The square head of a tin toy robot has its face and cheeks in one sheet, open above and behind; this part closes both openings. From the centre of the head's underside, y to the rear, the face's outside is at y −12, the cheeks' outsides are at x ±12, and the cheeks end at y 11.75 and height 27.75. Two tabs, 3 × 0.25, rise from the face at x ±4.8. Each cheek has upright slots of 2.8 × 0.6 at y 8.7, heights 6 and 21. The head's base sends one 3 mm tab forward through the middle of the back at height 1.3. A round cap of 10.5 mm sits centrally on top, with 2.5 mm tabs at the front and rear of its rim. It is handled but carries no load. The yearly need is 20,000, painted.

One sheet bent over the top rear edge closes both openings without a seam there. It is 0.25 mm DC01, blanked flat, folded on a multi-slide, then tinned and painted.

Skirts 1.5 mm deep run down over the face and cheeks and hide their cut edges, with 0.1 mm of play. Behind, 2 mm flanges lap the cheeks in the same way. That makes the head 24.7 mm wide over the laps.

Two tabs on each rear flange are pushed into the cheeks' slots. The tabs from the face come up through two slots cut across the front bend, and are folded back on the lid. Two curved slots take the cap, and one 3.3 mm slot low in the back takes the base's tab.

The model, in CadQuery:

```python
"""Head top. Lid and back of the head in one."""

from math import cos, degrees, radians, sin
import cadquery as cq

TIN = 0.25
CORNER = 0.2  # inside radius of every bend
FOLD = 0.5  # the rear flanges stop this far above the head's underside and below the skirts
LAP = 0.1  # play under a flange that laps another panel
TURN = CORNER + TIN  # room that a flange's bend takes
TAB_W, TUCK_L = 2.5, 1.3  # a tuck is pushed into its slot
SLOT_W, SLOT_PLAY = 0.6, 0.3
TUCK_SHIFT = 0.15  # a tucked tab bears on the near edge of its slot
HEAD_W, HEAD_H = 24, 28
SKIRT_H, BROW_TAB_X, BROW_TAB_W = 1.5, 4.8, 3
NAPE_FLANGE, NAPE_TUCK, NAPE_TAB_Z = 2, 1, (6, 21)
CHIN_W = 3
CHIN_H = 1.2
CAP_D = 10.5


def polar(r, angle):
    return (r * cos(radians(angle)), r * sin(radians(angle)))


X, Y, Z = cq.Vector(1, 0, 0), cq.Vector(0, 1, 0), cq.Vector(0, 0, 1)
SIDES = (-1, 1)


def bent(at, out, side, width, reach, height):
    """A strip that runs along out and turns to the side, rooted a little way inside its sheet.

    Reach and height are those of the middle of the sheet."""
    return (
        cq.Workplane(cq.Plane(at, out, out.cross(side)))
        .moveTo(-TIN, -TIN / 2)
        .lineTo(reach + TIN / 2 - TURN, -TIN / 2)
        .tangentArcPoint((TURN, TURN))
        .lineTo(reach + TIN / 2, height)
        .lineTo(reach - TIN / 2, height)
        .lineTo(reach - TIN / 2, TIN / 2 + CORNER)
        .tangentArcPoint((-CORNER, -CORNER))
        .lineTo(-TIN, TIN / 2)
        .close()
        .extrude(width / 2, both=True)
    )


def flange(at, out, side, width, height):
    """A flange that leaves an edge along out and turns to the side, height over the far face."""
    return bent(at, out, side, width, CORNER + TIN / 2, height - TIN / 2)


def tab(at, out, side, through, width=TAB_W, length=TUCK_L):
    """A tab that stands out of an edge, passes a sheet, and is folded to the side behind it."""
    return bent(at, out, side, width, through + TIN / 2, length)


def rim_slot(z, d, a, width=TAB_W):
    """Curved slot for a tab under the rim of a round cap of diameter d."""
    arc, r = degrees(2 * (width + SLOT_PLAY) / d), (d - TIN) / 2
    inner, outer = r - SLOT_W / 2, r + SLOT_W / 2
    return (
        cq.Workplane("XY", origin=(0, 0, z))
        .moveTo(*polar(inner, a - arc / 2))
        .threePointArc(polar(inner, a), polar(inner, a + arc / 2))
        .lineTo(*polar(outer, a + arc / 2))
        .threePointArc(polar(outer, a), polar(outer, a - arc / 2))
        .close()
        .extrude(2 * TIN, both=True)
    )


HEAD_WALL = (HEAD_W - TIN) / 2  # middle of the face and cheeks
HEAD_LAP = HEAD_W / 2 + LAP + TIN / 2  # middle of what laps them
HEAD_FLAT = HEAD_W / 2 + LAP - CORNER
CHIN_SLOT_Z = CHIN_H + TIN / 2 + TUCK_SHIFT

top, back = HEAD_H - TIN / 2, HEAD_WALL
front_out, front_in = -HEAD_LAP - TIN / 2, -HEAD_LAP + TIN / 2
lid = (
    cq.Workplane("YZ")
    .moveTo(front_out, HEAD_H - SKIRT_H)
    .lineTo(front_out, HEAD_H - TURN)
    .tangentArcPoint((TURN, TURN))
    .lineTo(HEAD_W / 2 - TURN, HEAD_H)
    .tangentArcPoint((TURN, -TURN))
    .lineTo(HEAD_W / 2, TIN)
    .lineTo(HEAD_W / 2 - TIN, TIN)
    .lineTo(HEAD_W / 2 - TIN, HEAD_H - TURN)
    .tangentArcPoint((-CORNER, CORNER))
    .lineTo(front_in + CORNER, HEAD_H - TIN)
    .tangentArcPoint((-CORNER, -CORNER))
    .lineTo(front_in, HEAD_H - SKIRT_H)
    .close()
    .extrude(HEAD_FLAT, both=True)
)
for angle in (90, 270):
    lid = lid.cut(rim_slot(top, CAP_D, angle))
lid = lid.cut(cq.Workplane(origin=(0, back, CHIN_SLOT_Z)).box(CHIN_W + SLOT_PLAY, 4 * TIN, SLOT_W))

for side in SIDES:
    brow_slot = cq.Workplane(origin=(side * BROW_TAB_X, -HEAD_WALL - SLOT_W / 2, HEAD_H)).box(
        BROW_TAB_W + SLOT_PLAY, 2 * SLOT_W, SKIRT_H
    )
    lid = lid.cut(brow_slot)
    lid = lid.union(flange((side * HEAD_FLAT, 0, top), X * side, -Z, HEAD_W - 2 * (TURN + LAP), SKIRT_H))
    lid = lid.union(
        flange(
            (side * HEAD_FLAT, back, (HEAD_H - SKIRT_H) / 2),
            X * side,
            -Y,
            HEAD_H - SKIRT_H - 2 * FOLD,
            NAPE_FLANGE,
        )
    )
    for z in NAPE_TAB_Z:
        lid = lid.union(tab((side * HEAD_LAP, HEAD_W / 2 - NAPE_FLANGE, z), -Y, X * -side, NAPE_TUCK))

result = lid
```
